Should the control of a palletizing arm fail, its shoulder and elbow run against end stops, each a urethane sleeve 64 mm across and 39 mm long with a 39 mm bore, and this part is the core that holds the sleeve on the casting. It stands on a flat boss with a blind 40 mm socket, 17 mm deep; a pad on the lower arm meets the sleeve's side from about 10 mm above the boss outward. The elbow's drive can push with 12,250 N m, and the force square to the pad acts 162 mm from the axis, which makes 75 kN, and each arm has four such stops, 160 a year.

75 kN sideways, about 27 mm above the boss, wants a strong core with its shear kept off the screw. A 39.96 mm spigot, 16 mm long, sits in the socket and takes that shear. A single M20 screw down the middle holds the part in, and its flange down against the tilt. With the spigot's reaction 8 mm below the boss, that pulls the screw with at least 75 kN × 35 mm / 32 mm = 82 kN. An 8.8 screw tightened to its full torque clamps with over 110 kN, so it must be of that class or better, and tightened in full.

Above the spigot a flange of 64 mm, 6 mm thick, spreads the tilting load on the boss and carries the sleeve's lower end. The 40 mm core is 1 mm larger than the sleeve's bore, so the sleeve grips it. The screw head is sunk 20 mm, flush with the core's end, where the pad can't strike it.

Without any help from the flange, the bored spigot would see 75 kN × 27 mm / 5,700 mm³ = 355 MPa. Tempered 42CrMo4 in bar of this size yields at about 650. All of it is round, so it is turned from bar.

CAD program (CadQuery, mm):

```python
"""Stop bush."""

import cadquery as cq

PLAY = 0.02
STOP_D, STOP_CORE, STOP_SLEEVE, STOP_SPIGOT, STOP_SCREW = 64, 40, 39, 16, 20  # a steel bush in a urethane sleeve, with its spigot in the casting
STOP_H = 45
CLEAR = {3: 3.4, 4: 4.5, 5: 5.5, 6: 6.6, 8: 9, 10: 11, 12: 13.5, 16: 17.5, 20: 22}


def stop_profile(high):
    """A spigot, a flange and the core of the sleeve, round a sunk screw."""
    hole, spigot, flange, head = CLEAR[STOP_SCREW] / 2, STOP_CORE / 2 - PLAY, high - STOP_SLEEVE, high - STOP_SCREW
    return [(hole, -STOP_SPIGOT), (spigot - 1, -STOP_SPIGOT), (spigot, 1 - STOP_SPIGOT), (spigot, 0), (STOP_D / 2 - 0.5, 0), (STOP_D / 2, 0.5), (STOP_D / 2, flange), (STOP_CORE / 2, flange),
            (STOP_CORE / 2, high - 1), (STOP_CORE / 2 - 1, high), (16, high), (16, head), (hole, head)]


STOP_BUSH = stop_profile(STOP_H)

result = cq.Workplane("XZ").polyline(STOP_BUSH).close().revolve(360, (0, 0), (0, 1))
```
